- Moving part of an outlet valve in a dry vacuum pump. Compressed gas lifts it; at standstill it must seal against air flowing back into the vacuum.
- Datum: the flat aluminium seat, measured upward, on the port's axis.
- Port: 10 mm across. Chamber round the pad: 28 mm across.
- A fixed stop, 10 mm across, ends the lift 7 mm above the seat. The pad must lift 3 mm.
- The stop has a guide hole, 5.5 mm across, from 7 to 19 mm.
- A coil spring round the stop, 10.9 mm inside and 12.5 outside, presses on the pad's back. The valve should open below 0.15 bar.
- Load when shut: 1 bar over the port, 79 mm² × 0.1 = 8 N.
- It may open 30 times a second, day and night, in gas with water vapour at about 70 °C. No grease.
- Two valves in each pump: 8,000 a year, plus yearly spares.

A rubber face seals on a plain machined seat, with no lapping and no grease. FKM stands the heat and the damp gas.

The disc is 18 mm across, so it overlaps the port by 4 mm all round and still seals when it lands off centre. Its edge stays 5 mm from the chamber's wall, where the gas passes. At 4 mm thick it leaves exactly the 3 mm of lift below the stop. The opening under its face, π × 10 × 3 = 94 mm², is then larger than the port's 79 mm², so the pad does not throttle the flow.

A stem, 5 mm across and 10 mm long, is moulded on. Shut, 7 mm of it is in the guide; open, all 10, with 2 mm left above. The 0.5 mm of play keeps it from sticking, and its slight taper helps it out of the mould.

Compression moulding makes disc and stem in one piece. The mould parts at the disc's back, so no flash lies on the sealing face.

CAD program (OpenSCAD, mm):

```openscad
// Valve pad.

$fn = 96;

PAD_D = 18;
PAD_T = 4;
PAD_STEM_D = 5;
PAD_STEM_L = 10;

// A solid of revolution about z from (radius, z) corners.
module turned(profile) {
    rotate_extrude()
        polygon(profile);
}

turned([
    [0, 0],
    [PAD_D / 2, 0],
    [PAD_D / 2, PAD_T],
    [PAD_STEM_D / 2, PAD_T],
    [PAD_STEM_D / 2 - 0.15, PAD_T + PAD_STEM_L],
    [0, PAD_T + PAD_STEM_L]
]);
```
